This lid closes the gas-filled body of a pipe crawler against 0.83 bar and also carries its weight when it is lowered on ropes. Heights count from the floor, x from the middle axle. The body's top face is 300 x 90 mm with 6 mm corners, at height 101.5; its room is 264 x 51, with an O-ring centred 3.5 mm outside it. Cables inside rise to 111.4 and a motor mount to 110.8. Two lifting eyes, 24 mm wide, bear on the lid's sides at x = 47 and pull up with 300 N each. A small cover, 57 x 42 mm with a gas valve, sits on top at x = 96. The middle wheels' tyres, 88 mm across, turn 5 mm outside the body's sides and rise to 106.5. Two M3 holes for a rear lamp, at x = -94 and 26 mm either side of the middle, are closed with blanking screws. The shop needs 200 a year.

Gas on the O-ring's area, 271 x 58 mm at 0.083 N/mm², lifts with 1.3 kN, and the ropes add 0.6 kN. Fourteen M3 screws share that at about 136 N each on average, and those beside the eyes take more. They stand outside the O-ring, so their holes need no seals.

I mill the lid from 6061-T6. The underside has one pocket, 264 x 46, with its ceiling at 111.5, just over the cables and the motor mount. Nothing inside needs more height, so the crown above is left solid; that costs some mass. The crown narrows upward to 125.5.

The sides stay upright up to 108, which gives the lifting eyes a flat seat. Their M3 threads enter from the side and end blind, well short of the O-ring. Beside the middle wheels the sides are cut back 2 mm, so grit has 7 mm to pass. Under the small cover I cut a flat seat at 118 and an opening of 44 x 20.

CAD program (FreeCAD, mm):

```python
"""Lid."""

import math

import FreeCAD as App
import Part
from FreeCAD import Vector

THREADS = {1.6: (0.35, 1.25), 2: (0.4, 1.6), 2.5: (0.45, 2.05), 3: (0.5, 2.5), 4: (0.7, 3.3), 5: (0.8, 4.2), 6: (1, 5), 8: (1.25, 6.8)}  # pitch, tap drill
CLEAR = {1.6: 1.8, 2: 2.4, 2.5: 2.9, 3: 3.4, 4: 4.5, 5: 5.5, 6: 6.6}
COUNTERBORE = {2.5: 5, 3: 6, 4: 7.5, 6: 10.5}
DRILL_POINT = 140
BODY_L, BODY_W, BODY_R = 300, 90, 6  # the tail is as long as the nose
NOSE_X, SIDE_Y = BODY_L / 2, BODY_W / 2
SEAM_Z = 101.5
ROOM_L = 264
ROOM_R = 8.5
LID_EDGE_Z, LID_TOP_Z = 108, 125.5
LID_ROWS = [(LID_EDGE_Z, -NOSE_X, NOSE_X, SIDE_Y, BODY_R), (117.5, -146.5, 144.5, 32.5, 12), (121.5, -144.5, 133, 24, 12), (LID_TOP_Z, -141.5, 5, 15.5, 12)]  # height, rear, front, half width, corner
LID_CEILING_Z, LID_SEAT_Z, LID_SCREW_Y, LID_END_X, LID_NOTCH_X, LID_NOTCH_W = 111.5, 106.5, 37.5, 141.5, 124, 9
LID_SCREWS = [(x, way * LID_SCREW_Y) for x in (-LID_END_X, -72, 8, 72, LID_NOTCH_X, LID_END_X) for way in (-1, 1)] + [(-LID_END_X, 0), (LID_END_X, 0)]
LID_ROOM_W = 46  # keeps a wall between the room and the blanked holes
LID_RELIEF = (-44, 33, 2)  # from, to, depth: the sides are eased beside the middle wheels
LID_PLUGS, LID_PLUG_Z = [(-94, -26), (-94, 26)], 116  # blanked holes for a rear lamp
HATCH_X = 96
HATCH_L = 57
HATCH_W = 42
HATCH_R = 12
HATCH_Z = 118
HATCH_OPENING = (44, 20, 7)
HATCH_SCREWS = [(x, y) for x in (-14, 14) for y in (-16.5, 16.5)]
EYE_X = 47
EYE_SCREWS = [(-6.5, 104.8), (6.5, 104.8)]


def half_section(corners):
    """The face that is revolved about z."""
    points = [Vector(r, 0, z) for r, z in corners]
    return Part.Face(Part.makePolygon(points + points[:1]))


def cutter(corners, open_above=False):
    """A hole's shape, with its mouth at z = 0, from the mouth down; open_above makes it reach 30 above."""
    start = [(0, 30), (corners[0][0], 30)] if open_above else [(0, 0)]
    return half_section(start + corners).revolve(Vector(0, 0, 0), Vector(0, 0, 1), 360)


def drill_tip(d):
    return d / 2 / math.tan(math.radians(DRILL_POINT / 2))


def tap_depths(d, engaged):
    """Depth of the thread and of the drilled hole for a screw that enters so far."""
    thread = round(engaged + 1.5 * THREADS[d][0] + 0.1, 1)
    return thread, round(thread + 1.5 * THREADS[d][0] + 0.1, 1)


def tapped(d, engaged):
    (thread, hole), core = tap_depths(d, engaged), THREADS[d][1]
    return [(d / 2, 0), (d / 2, -thread), (core / 2, -thread), (core / 2, -hole), (0, -hole - drill_tip(core))]


def holes(z, points, corners, open_above=False):
    """Tools for a hole down from height z at each point; open_above clears the way down to it."""
    tool = cutter(corners, open_above)
    return [tool.translated(Vector(x, y, z)) for x, y in points]


def counterbores(z, points, d, depth):
    """The screws' heads bear on the plane at height z."""
    return holes(z, points, [(COUNTERBORE[d] / 2, 0), (CLEAR[d] / 2, 0), (CLEAR[d] / 2, -depth), (0, -depth)], open_above=True)


def prism(outline, z0, z1):
    """Extrudes an outline between two heights."""
    return Part.Face(outline.translated(Vector(0, 0, z0))).extrude(Vector(0, 0, z1 - z0))


def rounded_box(length, width, r, at=(0, 0)):
    x, y = length / 2 - r, width / 2 - r
    centres = [(x, y), (-x, y), (-x, -y), (x, -y)]
    arcs = [Part.makeCircle(r, Vector(at[0] + cx, at[1] + cy, 0), Vector(0, 0, 1), 90 * k, 90 * k + 90) for k, (cx, cy) in enumerate(centres)]
    edges = []
    for arc, after in zip(arcs, arcs[1:] + arcs[:1]):
        edges += [arc, Part.makeLine(arc.Vertexes[-1].Point, after.Vertexes[0].Point)]
    return Part.Wire(edges)


def lid_sections(count):
    """Heights and outlines of the crown, which follows the rows as a Bezier curve does its poles."""
    blend = lambda t: [sum(math.comb(3, k) * t**k * (1 - t) ** (3 - k) * size for k, size in enumerate(sizes)) for sizes in zip(*LID_ROWS)]
    return [(z, rounded_box(front - rear, 2 * half, r, ((front + rear) / 2, 0))) for z, rear, front, half, r in (blend(k / (count - 1)) for k in range(count))]


def lid_skin():
    crown = Part.makeLoft([section.translated(Vector(0, 0, z)) for z, section in lid_sections(25)], True, False, False, 8)
    edge = prism(rounded_box(BODY_L, BODY_W, BODY_R), SEAM_Z, LID_EDGE_Z)
    return crown.fuse(edge).removeSplitter()


def hatch_outline(grow=0):
    return rounded_box(HATCH_L + 2 * grow, HATCH_W + 2 * grow, HATCH_R + grow, (HATCH_X, 0))


def hatch_opening():
    return rounded_box(*HATCH_OPENING, (HATCH_X, 0))


def lid_room():
    return rounded_box(ROOM_L, LID_ROOM_W, ROOM_R)


def lid_notches():
    """Open to the sides."""
    return [rounded_box(LID_NOTCH_W, 30, LID_NOTCH_W / 2 - 1, (LID_NOTCH_X, way * (LID_SCREW_Y + 15 - LID_NOTCH_W / 2))) for way in (-1, 1)]


def lid_reliefs():
    start, end, deep = LID_RELIEF
    return [rounded_box(end - start, 20, 6.5, ((start + end) / 2, way * (SIDE_Y - deep + 10))) for way in (-1, 1)]


def eye_holes(way):
    """Tools for the tapped holes in one side, drilled inward."""
    tool = cutter(tapped(3, 7))
    turn = App.Rotation(Vector(0, 0, 1), Vector(0, way, 0))
    return [tool.transformed(App.Placement(Vector(EYE_X + x, way * SIDE_Y, z), turn).toMatrix()) for x, z in EYE_SCREWS]


top = LID_TOP_Z + 1
lid = lid_skin()
lid = lid.cut(prism(lid_room(), SEAM_Z, LID_CEILING_Z))  # room for the cables and the motor mount
lid = lid.cut(prism(hatch_outline(0.2), HATCH_Z, top))
lid = lid.cut(prism(hatch_opening(), SEAM_Z, top))
lid = lid.cut(holes(HATCH_Z, [(HATCH_X + x, y) for x, y in HATCH_SCREWS], tapped(2.5, 3.5)))
for notch in lid_notches():
    lid = lid.cut(prism(notch, LID_SEAT_Z, top))
for relief in lid_reliefs():
    lid = lid.cut(prism(relief, SEAM_Z, top))
lid = lid.cut(counterbores(LID_SEAT_Z, LID_SCREWS, 3, LID_SEAT_Z - SEAM_Z))
lid = lid.cut(holes(LID_PLUG_Z, LID_PLUGS, [(COUNTERBORE[3] / 2, 0), *tapped(3, 4)], open_above=True))
for way in (-1, 1):
    lid = lid.cut(eye_holes(way))

result = lid.removeSplitter()
Part.show(result)
```
